A robot's 5 kg screen tips by 10° up and down on a fixed yoke, and this part joins the two. The monitor has M4 threads on a 75 mm square, behind a flat 2 mm frame on which the part bears. The yoke is 96 mm wide outside, and its arms end in a 12 mm radius round the pivot. On each side runs a plastic bush with a 2 mm flange against the yoke and an 11 mm sleeve. A screw head 7 mm in diameter stands 4 mm out from each yoke arm as the end stop, 30 mm from the pivot, 20° behind straight down when the screen is upright. A push on the screen's edge can put 15 N m on the stops. The screen's rear cover leaves 70 mm of depth behind the frame. Twelve a year, indoors.

The screen needs a flat back and two parallel ears, which is a channel folded from one sheet. Steel 3 mm thick, laser-cut and zinc plated, folds to a 3 mm inner radius and keeps the ears stiff.

The ears stand 100 mm apart inside: 96 mm of yoke and two 2 mm flanges. The pivot lies 17 mm behind the frame. That is 3 mm of sheet, the yoke's 12 mm radius and 2 mm of clearance, which stays the same as the head tips. Keeping it short keeps the monitor's weight close to the pivot.

The 11 mm bush seats are reamed in line after folding. Below each one, an arc slot 7.6 mm wide runs round the stop's head and ends the tilt at 10° each way. The stop's head reaches only 2 mm into the slot. If one stop takes all 15 N m, the force is 500 N, or about 36 MPa on the slot's edge.

The back, 96 mm high, also has a 50 mm central hole.

The part in build123d (millimetres):

```python
"""Head bracket. Its origin is the middle of its VESA face, which bears on the frame; x runs across, y toward the back and z up."""

import math
from build123d import *

WALL = 3
STEEL_T = 3
FOOT = (88, 46, 16)
YOKE_T = 4
YOKE_W = FOOT[0] + 2 * YOKE_T
HEAD_FRONT = -10
MONITOR = (456, 262, 14)
VESA = 75
FRAME_T = 2
FRAME_Y = HEAD_FRONT + WALL + MONITOR[2]
COVER_Y = FRAME_Y + FRAME_T
TILT_Y = 26
TILT_RANGE = 10
TILT_BUSH = 11
FRICTION = (22, 2)
TILT_STOP = 30
TILT_STOP_AT = 20
TILT_STOP_HEAD = 7
TILT_SLOT_W = 7.6
EAR_BACK = 52
BRACKET_H = 96
CLEAR = {3: 3.4, 4: 4.5, 5: 5.5, 6: 6.6, 8: 9}
UNDER = (Align.CENTER, Align.CENTER, Align.MAX)
BACK = (0, 1, 0)


def corners(width, depth, at=(0, 0)):
    return [(at[0] + a * width / 2, at[1] + b * depth / 2) for a in (-1, 1) for b in (-1, 1)]


def facing(point, way):
    return Plane(point, z_dir=way).location


def beside(rows, gap):
    """The outline that runs a gap to the left of this one, with its corner radii."""
    ways = [(Vector(*b[:2]) - Vector(*a[:2])).normalized() for a, b in zip(rows, rows[1:])]
    out = []
    for row, a, b in zip(rows, [ways[0], *ways], [*ways, ways[-1]]):
        point = Vector(*row[:2]) + Vector(-a.Y - b.Y, a.X + b.X) * (gap / (1 + a.dot(b)))
        out.append((point.X, point.Y, *(r - gap * math.copysign(1, a.cross(b).Z) for r in row[2:])))
    return out


def rounded_line(rows):
    return FilletPolyline(*(row[:2] for row in rows), radius=[row[2] for row in rows[1:-1]])


def folded(points, thickness, radius):
    """The section of a bent sheet: one face runs through the points, and the metal lies to its left."""
    middle = beside(points, thickness / 2)
    middle = [middle[0], *((*p, radius + thickness / 2) for p in middle[1:-1]), middle[-1]]
    one, other = beside(middle, thickness / 2), beside(middle, -thickness / 2)
    with BuildSketch() as section:
        with BuildLine():
            rounded_line(one)
            rounded_line(other)
            Line(one[0], other[0])
            Line(one[-1], other[-1])
        make_face()
    return section.sketch


def bore(places, diameter, depth):
    """Holes down from each place."""
    with Locations(*places):
        Cylinder(diameter / 2, depth, align=UNDER, mode=Mode.SUBTRACT)


def pierce(points, diameter):
    """Holes in a sketch."""
    with Locations(*points):
        Circle(diameter / 2, mode=Mode.SUBTRACT)


EAR_X = YOKE_W / 2 + FRICTION[1]
VESA_SCREWS = corners(VESA, VESA)

half, back, pivot = EAR_X + STEEL_T, EAR_BACK - COVER_Y, TILT_Y - COVER_Y
swing = TILT_RANGE - math.degrees((TILT_SLOT_W - TILT_STOP_HEAD) / 2 / TILT_STOP)
with BuildPart() as part:
    extrude(folded([(-half, back), (-half, 0), (half, 0), (half, back)], STEEL_T, STEEL_T), amount=BRACKET_H / 2, both=True)
    with BuildSketch(Plane.YZ):
        top = BRACKET_H / 2
        Polygon((-1, -top), (back - 10, -top), (back, 10 - top), (back, 12), (14, top), (-1, top), align=None)
        pierce([(pivot, 0)], TILT_BUSH)
        with BuildLine(mode=Mode.PRIVATE):
            travel = CenterArc((pivot, 0), TILT_STOP, TILT_STOP_AT - 90 - swing, 2 * swing)
        SlotArc(travel, TILT_SLOT_W, mode=Mode.SUBTRACT)
    extrude(amount=2 * half, both=True, mode=Mode.INTERSECT)
    bore([facing((x, STEEL_T, z), BACK) for x, z in VESA_SCREWS], CLEAR[4], STEEL_T)
    bore([facing((0, STEEL_T, 0), BACK)], 50, STEEL_T)

result = part.part
```
